At the bottom of a vertical actuator, one piston pushes down and three rods carry that force up to the load. This piece joins them, up to 7.7 kN in all. It also carries the magnet that tells the actuator's height.

Datum is the plane of the lower ends of piston and rods, on the piston's axis. The piston is 35 mm across with an M8 thread, 14 mm deep, in its end. The rods are 8 mm, on a 26 mm radius, with M5 threads 15 mm deep. Seen from the magnet they stand at 60, 180 and 300 degrees.

The magnet is a disc, 6 × 3 mm, facing outward with its centre 3 mm below datum. It passes a sensor board 41 mm from the axis. At the top of the stroke the cylinder's end is almost 14 mm above datum. Light oil drips over everything. 15 a year.

A turned disc of C45, 66 mm across and 18 mm thick, spans from the piston to the rods. It rises 6 mm above datum, leaving almost 8 mm to the cylinder at the top of the stroke.

Those 6 mm make the seats. The piston sits in a 35 mm recess and each rod in an 8 mm bore, so all four are located before any screw is tightened.

The rods' M5 screws come from below. Each carries 7.7 / 3 = 2.6 kN on 6.6 mm of steel under its sunk head. The piston takes an M8. In the plain disc its counterbore would leave only 3.5 mm under the head, so I add a boss, 36 mm across and 16 mm long, which makes that 19.5 mm.

The magnet is glued into a seat 1 mm deep. Two thirds of it stand clear of the steel, which would otherwise draw off its field, and it passes the board 6 mm away.

The model, in build123d:

```python
"""Guide ring. z = 0 is the disc's upper face, 6 mm above datum; the magnet faces -y."""

import math
from collections import namedtuple
from build123d import *

SLEEVE_D = 66
RAM_BORE = 35
ROD_D = 8
ROD_R = 26
ROD_SEAT = 6
RING_T = 18
RING_BOSS = 16
LIFT_MAGNET = (6, 3)
MAGNET_SEAT = 1
LEG_ANGLES = (-90, 30, 150)
BETWEEN = [a + 60 for a in LEG_ANGLES]
CLEAR = {3: 3.4, 4: 4.5, 5: 5.5, 6: 6.6, 8: 9, 10: 11, 12: 13.5}
CBORE = {4: (8, 4.4), 5: (9.5, 5.4), 6: (11, 6.5), 8: (14, 8.5), 10: (17, 10.5), 12: (20, 12.5)}
LEAD_IN = 0.5
UP = (0, 0, 1)
DOWN = (0, 0, -1)


def polar(r, angle):
    return r * math.cos(math.radians(angle)), r * math.sin(math.radians(angle))


def on(way, points):
    """Places at these points, their z pointing out of the face."""
    return [Plane(origin=p, z_dir=way).location for p in points]


def ring(way, r, angles, z=0):
    return on(way, [(*polar(r, a), z) for a in angles])


def spokes(r, angles, z=0):
    return [Plane(origin=(*polar(r, a), z), x_dir=UP, z_dir=(*polar(1, a), 0)).location for a in angles]


def eased(corners):
    """Edges (from, through or None, to) round corners (x, y), (x, y, chamfer) or (x, y, -radius)."""
    stops = []
    for a, b, c in zip([corners[-1], *corners], corners, [*corners[1:], corners[0]]):
        size, here = (b[2] if len(b) > 2 else 0), Vector(b[:2])
        u, v = (Vector(a[:2]) - here).normalized(), (Vector(c[:2]) - here).normalized()
        half = math.radians(u.get_angle(v)) / 2
        back = size if size >= 0 else -size / math.tan(half)
        through = here + (u + v).normalized() * -size * (1 / math.sin(half) - 1) if size < 0 else None
        stops.append((here + u * back, through, here + v * back))
    edges = [e for s, t in zip(stops, [*stops[1:], stops[0]]) for e in (s, (s[2], None, t[0]))]
    return [e for e in edges if (e[0] - e[2]).length > 1e-6]


def outline(corners, plane=Plane.XY):
    with BuildSketch(plane) as sketch:
        with BuildLine():
            for start, through, end in eased(corners):
                Line(start, end) if through is None else ThreePointArc(start, through, end)
        make_face()
    return sketch.sketch


def turned(*corners):
    """A body of revolution about z; corners are (diameter, z), with a chamfer or -radius."""
    revolve(outline([(c[0] / 2, *c[1:]) for c in corners], Plane.XZ), Axis.Z)


Bore = namedtuple("Bore", "kind d depth through cbore mouth pitch", defaults=(False, None, 0, 0))


def sink(places, bore):
    """Cuts one kind of hole at each place. Threads are drawn at their major diameter, over a deeper core hole."""
    r, top, lead = bore.d / 2, bore.cbore[1] if bore.cbore else 0, max(bore.mouth - bore.d, 0) / 2
    wall = [(bore.cbore[0] / 2, 0), (bore.cbore[0] / 2, -top)] if bore.cbore else []
    wall += [(r + lead, -top), (r, -top - lead)] if lead else [(r, -top)]
    wall += [(r, -bore.depth)]
    if bore.kind == "tapped" and not bore.through:
        wall += [(r - bore.pitch / 2, -bore.depth), (r - bore.pitch / 2, -bore.depth - 2 * bore.pitch)]
    point = 0.3 * bore.d * (bore.kind == "drilled" and not bore.through)  # of a 118 degree drill
    section = Face(Wire.make_polygon([(x, 0, z) for x, z in [(0, 0), *wall, (0, wall[-1][1] - point)]]))
    cutter = Solid.revolve(section, 360, Axis.Z)
    add([cutter.moved(p) for p in places], mode=Mode.SUBTRACT)


def drilled(places, d, depth, through=False, cbore=None, mouth=0):
    sink(places, Bore("drilled", d, depth, through, cbore, mouth))


def cleared(places, size, depth, sunk=False):
    drilled(places, CLEAR[size], depth, True, CBORE[size] if sunk else None)


def flat_bottomed(places, d, depth):
    sink(places, Bore("flat", d, depth))


def bored(places, d, depth, through=False, lead=LEAD_IN):
    sink(places, Bore("bored", d, depth, through, None, d + 2 * lead))


RING_ROD_HOLES = ring(DOWN, ROD_R, BETWEEN, -RING_T)
RING_CENTRE_HOLE = on(DOWN, [(0, 0, -RING_T - RING_BOSS)])
RING_MAGNET = spokes(SLEEVE_D / 2, LEG_ANGLES[:1], -RING_T / 2)

with BuildPart() as guide:
    turned((0, -ROD_SEAT), (RAM_BORE, -ROD_SEAT), (RAM_BORE, 0, LEAD_IN), (SLEEVE_D, 0, LEAD_IN), (SLEEVE_D, -RING_T, LEAD_IN), (36, -RING_T), (36, -RING_T - RING_BOSS, 1), (0, -RING_T - RING_BOSS))
    bored(ring(UP, ROD_R, BETWEEN), ROD_D, ROD_SEAT)
    cleared(RING_ROD_HOLES, 5, RING_T - ROD_SEAT, sunk=True)
    cleared(RING_CENTRE_HOLE, 8, RING_T + RING_BOSS - ROD_SEAT, sunk=True)
    flat_bottomed(RING_MAGNET, LIFT_MAGNET[0] + 0.1, MAGNET_SEAT)

result = guide.part
```
